The neck of an air-cooled robot welding torch needs a core that carries current, gas and wire round a 45 degree downward bend. Datum: the floor of the rear socket, x forward along its axis. Sizes in mm.

- Rear socket: brass, bore 14.1, 12.5 deep, opening to 14.9 over its last 4.5; brazed.
- Front socket: brass, bore 14.1, 7 deep, axis 45 degrees downwards; its floor is 99.0 ahead and 56.8 below the datum; brazed.
- A liner of 4 runs inside with aluminium wire of 1.2, and up to 25 L/min of argon round it. The wire wants a gentle bend.
- An air fitting, M5, enters from the side at x 6, through the rear socket's wall.
- 250 A at 70% duty.
- A collision puts up to 45 N sideways on the nozzle's end, 150 ahead of the rear socket's mouth and 120 below its axis.
- Make 400 a year.

Current, stiffness and a smooth passage come together in one thick copper tube, 14 mm outside with a 3 mm wall, bent cold.

The sockets allow a radius of at most about 100 mm. I take 90 mm, which leaves 5 mm straight at the rear. At the socket's mouth the tube is then 7.5² / 180 = 0.31 mm off the axis, inside the flare's 0.45 mm. At 100 mm it would be 0.68 mm off and jam. The outer wall stretches by 7 / 90 = 8%, easy for copper.

The section is 104 mm², about 89 mm² at the air hole, so 209 A steady gives 2.4 A/mm². The 8 mm bore leaves 38 mm² for gas round the liner. The air hole is drilled and tapped through socket and tube together, after brazing, so that one clean thread runs through both.

A collision bends the tube with 6.7 N m and twists it with 5.4 N m. On a section modulus of 241 mm³ that combines to about 34 MPa. Copper softened by brazing can yield from about 35 MPa, so a hard knock may set the neck slightly; this is to be tested. A 12 mm tube with the same wall would see about 51 MPa.

The model, in CadQuery:

```python
"""Neck core."""

import math
import cadquery as cq

BEND_X, BEND_R, BEND_ANGLE, NECK_STRAIGHT = 191.5, 90, 45, 46
CORE_D = 14
CORE_WALL = 3
CORE_X = 186.5
CORE_END_S = -3
AIR_X = 192.5
NOZZLE_WAY = cq.Vector(math.cos(math.radians(BEND_ANGLE)), 0, -math.sin(math.radians(BEND_ANGLE)))


def neck_tube(start, end_s, d, bore):
    """A tube along the neck from the station start to the place end_s on the nozzle's axis; its origin is the start of the bend."""
    path = (
        cq.Workplane("XZ")
        .moveTo(start - BEND_X, 0)
        .lineTo(0, 0)
        .tangentArcPoint((-BEND_R * NOZZLE_WAY.z, -BEND_R * (1 - NOZZLE_WAY.x)), relative=False)
        .polarLine(NECK_STRAIGHT + end_s, -BEND_ANGLE)
    )
    return (
        cq.Workplane("YZ", origin=(start - BEND_X, 0, 0))
        .circle(d / 2)
        .circle(bore / 2)
        .sweep(path)
    )


AIR_HOLE = (
    cq.Workplane("XZ", origin=(AIR_X - BEND_X, -CORE_D / 2, 0))
    .circle(5 / 2)
    .extrude(-(CORE_WALL + 1))
)

result = neck_tube(CORE_X, CORE_END_S, CORE_D, CORE_D - 2 * CORE_WALL).cut(AIR_HOLE)
```
